Wanted: the shaft that carries one drive wheel of a robot vacuum cleaner, 200,000 a year.

Measured outward from the gearcase's inner face, it meets these parts in turn: a sintered bush of bore 4 at z 3.7 to 7.7; a nylon gear of bore 4.42 at z 7.85 to 18.85; a second bush of bore 5 at z 19 to 24; and an ABS wheel hub from z 24.3, with a bore of 4.88 from z 28.2. The hub has a hexagonal pocket, 8.04 across flats, with its floor at z 33 and room out to z 36.

Bushes and gear are already in the closed case when the shaft goes in from the wheel's side, and nothing can be reached from within. The wheel carries 14 N at z 31, and up to 0.5 N m has to pass from gear to wheel. Floors may be damp.

Assembly from one side sets the shape: each diameter must pass through everything outside it. So the axle steps down inward, from 4.96 mm in the outer bush to a 4.5 mm seat for the gear and 3.96 mm in the inner bush. The seat is knurled to 4.7 mm over its crests. That still slips through the 5 mm bush, and bites into the gear's 4.42 mm bore, which holds the wheel on and transmits the torque. A tapered lead-in starts the press.

At the outer end a hexagon head, 8 mm across flats and 3 mm high, drives the hub; a round press fit in ABS would creep loose.

The wheel's load bends it most at the step beside the outer bush: 8.4 N from the inner bush × 13 mm = 110 N mm, or 12 MPa in a 4.5 mm section. Driving bends it more. At 0.5 N m the gear's teeth, on a radius of 16.8 mm at z 15.5, push with 32 N, and the floor pushes the tyre, of radius 32.5 mm, forward with 15 N, which makes 21 N with the wheel's load. If all this bends the axle the same way, the inner bush takes 12.5 + 12 = 24.5 N; × 9.8 mm that is 240 N mm at the teeth, or 27 MPa. The torque adds 28 MPa of shear, which makes an equivalent stress of 55 MPa. Mild steel is ample. Heading from wire wastes little at this number, and nickel plating keeps rust off.

The model, in FreeCAD:

```python
"""Axle."""

import math

import FreeCAD as App
import Part
from FreeCAD import Vector

AXLE_D, AXLE_HEX, AXLE_Z0, AXLE_HEAD = 5, 8, 3.9, (33, 36)
AXLE_SEAT_D, AXLE_TIP_D, JOURNAL_PLAY = 4.5, 4, 0.04  # the knurled seat, 4.7 over its crests, passes through the outer bush
BUSH_Z = 19
INNER_BUSH_L = 4
INNER_BUSH_Z = 3.7
OUTPUT_HUB_Z = (INNER_BUSH_Z + INNER_BUSH_L + 0.15, BUSH_Z - 0.15)  # between the bushes; the inner one backs the gear while the axle is pressed in


def revolved(*corners):
    """A profile in radius and height, revolved about z."""
    points = [Vector(r, 0, z) for r, z in corners]
    face = Part.Face(Part.makePolygon(points + points[:1]))
    return face.revolve(Vector(0, 0, 0), Vector(0, 0, 1), 360)


def axle_profile():
    """Radius and height, from the tip to the head: inner journal, lead-in, knurled seat of the output gear, shoulder, outer journal."""
    tip, seat, shank = (AXLE_TIP_D - JOURNAL_PLAY) / 2, AXLE_SEAT_D / 2, (AXLE_D - JOURNAL_PLAY) / 2
    low, high = OUTPUT_HUB_Z
    return [(0, AXLE_Z0), (tip - 0.4, AXLE_Z0), (tip, AXLE_Z0 + 0.4), (tip, low + 0.3), (seat, low + 1), (seat, high), (shank, high), (shank, AXLE_HEAD[0])]


axle = revolved(*axle_profile(), (0, AXLE_HEAD[0]))

corner_radius = AXLE_HEX / 2 / math.cos(math.radians(30))
hexagon = [
    Vector(corner_radius * math.cos(math.radians(60 * i)), corner_radius * math.sin(math.radians(60 * i)), AXLE_HEAD[0])
    for i in range(6)
]
head = Part.Face(Part.makePolygon(hexagon + hexagon[:1])).extrude(Vector(0, 0, AXLE_HEAD[1] - AXLE_HEAD[0]))

result = axle.fuse(head).removeSplitter()
Part.show(result)
```
